The toy robot's head is two pressed sheet halves that meet in a seam across the crown. Please design the comb on top, which also has to keep the halves from parting.

Measure from the seam. Each half has a round 3.6 mm hole, centred 5.5 mm from the seam, in 0.25 mm sheet. The rear crown lies 0.5 mm lower than the front one. Beyond the holes the crown falls by about 1 in 3 at the front and 2 in 5 at the rear. Below it, 15 mm is free.

The comb goes on last, from above, when nobody can reach inside. It carries no steady load, only fingers that pry at the seam, and is in full view. Indoor use; 200,000 a year.

The comb must fasten itself from above, so it is one ABS moulding with a snap peg for each hole. An arched ridge, 5.8 mm wide and 3.1 mm high, covers both holes and the seam between them.

Each peg is part of a 3.4 mm round, cut back to the 1.4 mm that lie nearest the seam. That leaves room in the hole for a barb, which rises from the peg's tip and springs out 0.6 mm past the hole's edge, under the sheet. The barb is long on purpose. It is flat and 2 mm wide, so at its corners the round hole's edge lies 0.3 mm further in, and it must bend by 0.9 mm to pass. At 8.3 mm long and 0.9 mm thick, that strains it by 1.5 × 0.9 × 0.9/8.3² = 1.8%, which ABS takes once without breaking.

Barbs and pegs lie in one plane, so the part is moulded on its side and the barbs need no slides. The pegs are 12 mm long, inside the 15 mm that is free.

CAD program (OpenSCAD, mm):

```openscad
// Crest. Its two pegs hold the halves of the head together. From the tip of each a long barb springs out under the sheet.

$fn = 96;

CREST_L = 18;
CREST_W = 5.8;
CREST_H = 3.1;
CREST_ARCH = 28;
PEG_Y = 5.5;
PEG_HOLE = 3.6;
PEG_D = 3.4;
PEG_L = 12;
PEG_T = 1.4;
PEG_CATCH = 1.7;
PEG_BARB = 0.6;
BARB_T = 0.9;
BARB_W = 2;

inner = PEG_Y - PEG_D / 2;
outer = PEG_Y + PEG_HOLE / 2 + PEG_BARB;
fork = 1.6 - PEG_L;
slit = inner + PEG_T + 0.8;

function bezier(a, b, c, d, t) =
    pow(1 - t, 3) * a + 3 * pow(1 - t, 2) * t * b + 3 * (1 - t) * t * t * c + pow(t, 3) * d;

module peg() {
    difference() {
        translate([PEG_Y, 0, 0])
            rotate([-90, 0, 0])
                rotate_extrude()
                    polygon([[0, 0.3], [PEG_D / 2, 0.3], [PEG_D / 2, 1.6 - PEG_L],
                             [0.7, 0.1 - PEG_L], [0, 0.1 - PEG_L]]);
        translate([inner + PEG_T, -PEG_L, -PEG_D])
            cube([PEG_D, PEG_L + 1, 2 * PEG_D]);
    }
}

module arch() {
    steps = 48;
    translate([0, -CREST_ARCH, 0])
        rotate([0, 0, 90 - 25])
            rotate_extrude(angle = 2 * 25, $fn = 360)
                translate([CREST_ARCH, 0])
                    polygon([for (i = [0 : steps])
                        bezier([0, -CREST_W / 2], [CREST_H * 4 / 3, -CREST_W / 4],
                               [CREST_H * 4 / 3, CREST_W / 4], [0, CREST_W / 2], i / steps)]);
}

module outline() {
    r = 5.3;
    h = 5.5;
    x = (CREST_L + 1.2) / 2 - r;
    z = (CREST_W + 5.5) / 2 - r;
    translate([0, -1.7, 0])
        rotate([-90, 0, 0])
            hull()
                for (i = [-x, x], j = [-z, z])
                    translate([i, j, 0])
                        cylinder(h = h, r1 = r, r2 = r - h * tan(28));
}

module barb() {
    linear_extrude(BARB_W, center = true)
        polygon([[inner + 0.5, fork], [PEG_Y - 0.3, -PEG_L], [PEG_Y + 0.4, -PEG_L],
                 [slit + BARB_T, fork - 0.3], [outer, -PEG_CATCH - 0.4],
                 [outer, -PEG_CATCH], [outer - BARB_T, -PEG_CATCH + 0.25], [slit, fork]]);
}

union() {
    intersection() {
        arch();
        outline();
    }
    for (side = [0, 1])
        mirror([side, 0, 0]) {
            peg();
            barb();
        }
}
```
